In a corner-cabinet pull-out, a loaded shelf carriage rolls sideways between two identical level rails, one low and one high. Design the rail. Heights are from its screw line, depths from its rear mounting face.

- It mounts on two flat pads tapped M5, 732 mm apart. On site the left pad may move out by 24 or 48 mm.
- Two running wheels, 22 mm in diameter and 364 mm apart, roll on a level surface 16 mm up, 15 to 23 mm forward. Each carries 100 N.
- Two guide wheels, 22 mm in diameter on upright axles 13.5 mm forward, occupy heights of 4.5 to 12.5 mm; their screw heads reach 13.2 mm. They push 40 N each, forward or back, and need 0.5 mm of play per side.
- Carriage steelwork passes below the wheels, up to 5 mm high.
- The running wheels roll from above the left screw, wherever its pad is set, to 14 mm short of the right one or less far. The guide wheels' axles stop at least 21 mm short of both screws. A post stands 41 mm past the right screw.
- Damp kitchen air; 6,000 a year.

One section has to be a running surface on top and a channel for the guide wheels underneath. An inverted J does both: a 30 mm web, a top 27 mm deep and a 9 mm lip, folded from 2 mm DC01 sheet. It is laser cut, bent on the brake and powder coated, so it needs no special tool.

The depth leaves 23 mm inside, which is the 22 mm wheel with 0.5 mm on each side. The lip ends 7 mm above the screw line. That covers about 5 mm of the wheel and stays 2 mm clear of the steelwork below.

Bending is worst with the left pad let out, a span of 780 mm, and the carriage 91 mm off its middle: 100 × (780 − 182)² / (2 × 780) = 22.9 N m. On a section modulus of about 460 mm³ that is 50 MPa.

The left screw has a slot 63 × 5.5 mm, which allows 57 mm of movement for the 48 needed. The right one has a round 5.5 mm hole.

The part in CadQuery (millimetres):

```python
"""Rear rail. An inverted J; in a wider cabinet the slot lets the left pad out by 24 or 48 mm."""

import cadquery as cq

SHEET = 2
M4, M5, M6 = 4, 5, 6
CLEAR = {M4: 4.5, M5: 5.5, M6: 6.6}
TRACK_PLAY = 0.5
WHEEL_D = 22
RAIL_L, RAIL_H, RAIL_LIP, RAIL_D = 829, 30, 9, WHEEL_D + 2 * (TRACK_PLAY + SHEET)
RAIL_SLOT, RAIL_SLOT_END, RAIL_SLOT_Z, RAIL_SCREW_X = 63, 4, 14, 58
LEFT = 20
RIGHT = 868

top = RAIL_H - RAIL_SLOT_Z
bend = 2 * SHEET  # outside radius; the inside radius is SHEET
part = (
    cq.Workplane("YZ", origin=(-RAIL_L / 2, 0, 0))
    .moveTo(0, -RAIL_SLOT_Z)
    .lineTo(0, top - bend)
    .tangentArcPoint((-bend, bend))
    .lineTo(bend - RAIL_D, top)
    .tangentArcPoint((-bend, -bend))
    .lineTo(-RAIL_D, top - RAIL_LIP)
    .lineTo(SHEET - RAIL_D, top - RAIL_LIP)
    .lineTo(SHEET - RAIL_D, top - bend)
    .tangentArcPoint((SHEET, SHEET))
    .lineTo(-bend, top - SHEET)
    .tangentArcPoint((SHEET, -SHEET))
    .lineTo(-SHEET, -RAIL_SLOT_Z)
    .close()
    .extrude(RAIL_L)
)

openings = (
    cq.Workplane("XZ")
    .moveTo(RAIL_SLOT_END + (RAIL_SLOT - RAIL_L) / 2, 0)
    .slot2D(RAIL_SLOT, CLEAR[M5])
    .moveTo(RIGHT - RAIL_SCREW_X - LEFT - RAIL_L / 2, 0)
    .circle(CLEAR[M5] / 2)
    .extrude(SHEET)
)

result = part.cut(openings)
```
